- Four of these stand inside a bench cabinet and carry the shelf rails. Users move the rails without tools, in steps of at most 40 mm.
- Each is fixed to an upper and a lower side bar, 505 mm apart; the gap varies a little between frames. Each bar's inner face is free for 15 mm beyond the gap. A 3.3 mm rivet hole in it is centred 4.5 mm beyond the gap.
- Rails bear on a plane 2 mm inward of those faces. Outward of the faces there is 15 mm of room.
- A rail's tab, 7.5 mm wide, rests on its first 1 mm; its heel is 3 mm high. It is rolled in through 55°, and its finger then rises behind the bearing wall, to 4.9 mm from the rail's back.
- Worst load: an 18 N shelf with 300 N on it, drawn 250 mm, its centre 32 mm ahead of the front tabs, which are 435 mm from the rear ones. Each front tab takes 318 x 467/435 / 2 = 171 N.
- 4,000 a year; indoors, -20 to 70 °C, wiped with water and detergent.

Rails that hook in need a row of slots with free space behind it. A channel gives both: its web faces the rails, and its flanges stiffen the web while leaving the hooks room. I extrude it in 6063 aluminium, since 4,000 pieces use 2.1 km a year, then mill the slots and anodise it.

There are 15 slots at 30 mm pitch, inside the 40 mm limit. Each is 12 x 3.4 mm with round ends, so its floor is flat for 8.6 mm and takes the 7.5 mm tab. The heel has 0.4 mm of play, which limits how far a drawn shelf can rock the rail.

The web is 2 mm thick and puts the rails on their plane. A tab presses on it with 171 / (7.5 x 1) = 23 MPa.

The channel is 12 mm deep, so it reaches 10 mm into the 15 mm behind the bars' faces. The flanges stop 0.25 mm short of each bar, and the web laps 14 mm over it. One 3.2 mm rivet holds each end, in a 3.7 mm hole that absorbs the frame's variation.

The part in build123d (millimetres):

```python
"""Upright."""

from build123d import *

SIZE = 555  # the body is a cube
TUBE = 25
WALL = 1.5
TIP_R = 0.5
BAR_L = SIZE - 2 * TUBE
RIVET_CLEAR = 3.7
UPRIGHT_W, UPRIGHT_D, UPRIGHT_WEB = 20, 12, 2
UPRIGHT_LAP = 14  # the web laps over the side bars
UPRIGHT_PLAY = 0.25  # at each end of the flanges
UPRIGHT_RIVET = BAR_L / 2 + 4.5  # on the side bars' rivet holes
SLOT_L, SLOT_H, SLOT_PITCH, SLOTS = 12, 3.4, 30, 15
FIRST_SLOT = -209  # its floor, from the cabinet's middle
SLOT_FLOORS = [FIRST_SLOT + k * SLOT_PITCH for k in range(SLOTS)]


def upright_section():
    """The face that the rails lie on is x = 0."""
    with BuildSketch() as section:
        Rectangle(UPRIGHT_D, UPRIGHT_W, align=(Align.MAX, Align.CENTER))
        with Locations((-UPRIGHT_WEB, 0)):
            Rectangle(UPRIGHT_D, UPRIGHT_W - 2 * WALL, align=(Align.MAX, Align.CENTER), mode=Mode.SUBTRACT)
        fillet(section.vertices(), TIP_R)
    return section.sketch


with BuildPart() as upright:
    extrude(upright_section(), amount=BAR_L / 2 + UPRIGHT_LAP, both=True)
    with Locations(*[(-UPRIGHT_WEB, 0, s * (BAR_L / 2 - UPRIGHT_PLAY + UPRIGHT_LAP)) for s in (-1, 1)]):
        Box(UPRIGHT_D, UPRIGHT_W, 2 * UPRIGHT_LAP, align=(Align.MAX, Align.CENTER, Align.CENTER), mode=Mode.SUBTRACT)
    with BuildSketch(Plane.YZ):
        with Locations(*[(0, z + SLOT_H / 2) for z in SLOT_FLOORS]):
            SlotOverall(SLOT_L, SLOT_H)
        with Locations((0, -UPRIGHT_RIVET), (0, UPRIGHT_RIVET)):
            Circle(RIVET_CLEAR / 2)
    extrude(amount=-UPRIGHT_WEB, mode=Mode.SUBTRACT)

result = upright.part
```
